In a toy's clockwork motor this wheel takes the mainspring's torque from a ratchet and passes it to two pinions.

- Pinions: 10 teeth, module 0.4, profile shift +0.35, 11.6 mm from the wheel's axis. Each must turn 4.8 times as fast as the wheel.
- Shaft: a 3.8 mm journal on which the wheel turns freely during winding. A collar 5.0 mm wide holds one face, and 0.9 mm lies between collar and ratchet.
- Ratchet: a disc with four springy fingers at 90 degrees, 1.8 mm wide and centred 5.1 mm from the axis. Seen from the ratchet's side they point anticlockwise, and each ends 1.6 mm past the point where its middle line comes nearest to the axis. Their tips stand 0.45 mm into the wheel. They must slip one way and drive the other.
- The key should catch at least every 30 degrees.
- Torque: up to 0.03 N m.
- 30,000 a year, oiled, in dry rooms.

The ratio and the centre distance fix the teeth: 4.8 × 10 = 48, at module 0.4, with a shift of −0.35 to match the pinions. What remains is how the fingers catch.

I pierce six arc-shaped windows between radii of 3.6 and 6.8 mm, which leaves six spokes 1.1 mm wide. Four fingers over six windows drop in every 30 degrees, always two opposite ones together. Their tips butt on a spoke's straight side to drive, and ride over the spokes while the key winds.

Two fingers share the torque: 30 / 5.1 / 2 = 2.9 N each. That would wear plastic edges, so the wheel is steel, DC01, 0.8 mm thick, which is deeper than the 0.45 mm that the tips need and fits before the collar. Teeth, windows and the 3.9 mm bore are pierced and blanked from flat sheet with no second operation but tumbling and zinc.

CAD program (FreeCAD, mm):

```python
"""Main wheel. Free on the arbor. The ratchet's toes drop into arc-shaped windows: they butt on the spokes to drive, and ride over them to wind."""

from math import acos, asin, cos, degrees, pi, radians, sin, tan
import FreeCAD as App
import Part
from FreeCAD import Vector

SHAFT_PLAY = 0.1
MODULE, BACKLASH, SHIFT = 0.4, 0.1, 0.35
MAIN_TEETH = 48
MAIN_T = 0.8
JOURNAL_D = 3.8
FINGER_TIP = -1.6
SPOKES, SPOKE_W, SPOKE_R = 6, 1.1, (3.6, 6.8)


def polar(r, angle):
    return Vector(r * cos(radians(angle)), r * sin(radians(angle)), 0)


def gear(teeth, shift):
    """Involute teeth of 20 degrees, the first on +x."""
    pitch = MODULE * teeth / 2
    base, root, tip = pitch * cos(radians(20)), pitch + MODULE * (shift - 1.3), pitch + MODULE * (shift + (1.0 if shift < 0 else 0.9))
    roll = lambda r: tan(acos(base / r)) - acos(base / r)
    half = lambda r: degrees((pi * MODULE / 2 + 2 * shift * MODULE * tan(radians(20)) - BACKLASH / 2) / (2 * pitch) + roll(pitch) - roll(max(r, base)))
    radii = (root, (root + tip) / 2, tip)
    edges = []
    for k in range(teeth):
        a = 360 * k / teeth
        up, down = ([polar(r, a + way * half(r)) for r in radii] for way in (-1, 1))
        edges += [
            Part.Arc(*up).toShape(),
            Part.LineSegment(up[2], down[2]).toShape(),
            Part.Arc(*down[::-1]).toShape(),
            Part.LineSegment(down[0], polar(root, a + 360 / teeth - half(root))).toShape(),
        ]
    return Part.Face(Part.Wire(edges))


def window():
    """The opening between the first spoke and the next, with rounded corners."""
    inner, outer = (
        (degrees(asin(face / r)), 360 / SPOKES + degrees(asin((face - SPOKE_W) / r)))
        for r in SPOKE_R
    )
    a, ab, b = (polar(SPOKE_R[0], angle) for angle in (inner[0], sum(inner) / 2, inner[1]))
    d, cd, c = (polar(SPOKE_R[1], angle) for angle in (outer[0], sum(outer) / 2, outer[1]))
    wire = Part.Wire([
        Part.LineSegment(a, d).toShape(),
        Part.Arc(d, cd, c).toShape(),
        Part.LineSegment(c, b).toShape(),
        Part.Arc(b, ab, a).toShape(),
    ])
    solid = Part.Face(wire).extrude(Vector(0, 0, MAIN_T))
    return solid.makeFillet(0.3, [e for e in solid.Edges if e.BoundBox.ZLength > MAIN_T / 2])


face = FINGER_TIP - 0.03
wheel = gear(MAIN_TEETH, -SHIFT).extrude(Vector(0, 0, MAIN_T))
wheel = wheel.cut(Part.makeCylinder((JOURNAL_D + SHAFT_PLAY) / 2, MAIN_T))
opening = window()
for k in range(SPOKES):
    wheel = wheel.cut(opening.rotated(Vector(0, 0, 0), Vector(0, 0, 1), 360 * k / SPOKES))

result = wheel
Part.show(result)
```
